Hang the pilot's fixed camera under the nose of a survey drone.

The bracket goes against the underside of a 2 mm plate, which is z 0, by two M2.5 screws at x ±6; they come from above, take nuts below and end at z -4. The camera is 25 mm wide and weighs 22 g. It has an M2 thread in each side, both on one axis, which lies at z -25. It looks 18° down, and the operator should be able to change this with a screwdriver. Around the axis its body reaches 7 mm forward, 17 back, 15 up and 12 down. It must not droop from rotor vibration. Weather: rain, -20 to 45 °C. We build 100 a year.

Two side screws on one axis call for a U. The camera turns between its legs, and friction under the screw heads holds the angle. Medium thread lock keeps rotor vibration from loosening the two screws; it still yields to a screwdriver, and is put on afresh after each change of angle.

It is one strip of 5052, 1 thick and 12 wide, cut by laser with both legs bent down. No tool is needed for 100 a year. The inside width is 25, so the legs lie flat on the camera and the screws pull them tight. The bends have an inside radius of 1.

The legs end in half circles of radius 6 about the M2 holes, which are 2.3. That leaves nearly 5 mm of metal round each and no corners to catch the camera's lead. Two 2.8 holes in the top take the plate's screws.

At 18° the camera's highest corner lies 19.5 above its axis, 1.5 below the level of the screw ends. The load is only 0.22 N; the 12 mm width keeps the legs stiff fore and aft.

The part in CadQuery (millimetres):

```python
"""Camera bracket."""

import cadquery as cq

FPV_W = 25
FPV_DROP = 25
BRACKET_T = 1
BRACKET_W = 12
BRACKET_SCREW_X = 6
CLEAR = {2: 2.3, 2.2: 2.5, 2.5: 2.8, 2.9: 3.2, 3: 3.3}  # holes for screws
SIDES = (1, -1)


def block(width, top, radius):
    """A block down from top, with its two upper edges rounded."""
    height = FPV_DROP + BRACKET_W
    return (
        cq.Workplane("XY")
        .box(width, BRACKET_W, height, centered=(True, True, False))
        .translate((0, 0, top - height))
        .edges("|Y and >Z")
        .fillet(radius)
    )


# side view: round ends, with a hole for the camera's screws
side = (
    cq.Workplane("YZ")
    .slot2D(2 * FPV_DROP + BRACKET_W, BRACKET_W, 90)
    .moveTo(0, -FPV_DROP)
    .circle(CLEAR[2] / 2)
    .extrude(FPV_W, both=True)
)

result = (
    block(FPV_W + 2 * BRACKET_T, 0, 2 * BRACKET_T)
    .cut(block(FPV_W, -BRACKET_T, BRACKET_T))
    .intersect(side)
    .copyWorkplane(cq.Workplane("XY"))
    .pushPoints([(i * BRACKET_SCREW_X, 0) for i in SIDES])
    .hole(CLEAR[2.5], BRACKET_T)
)
```
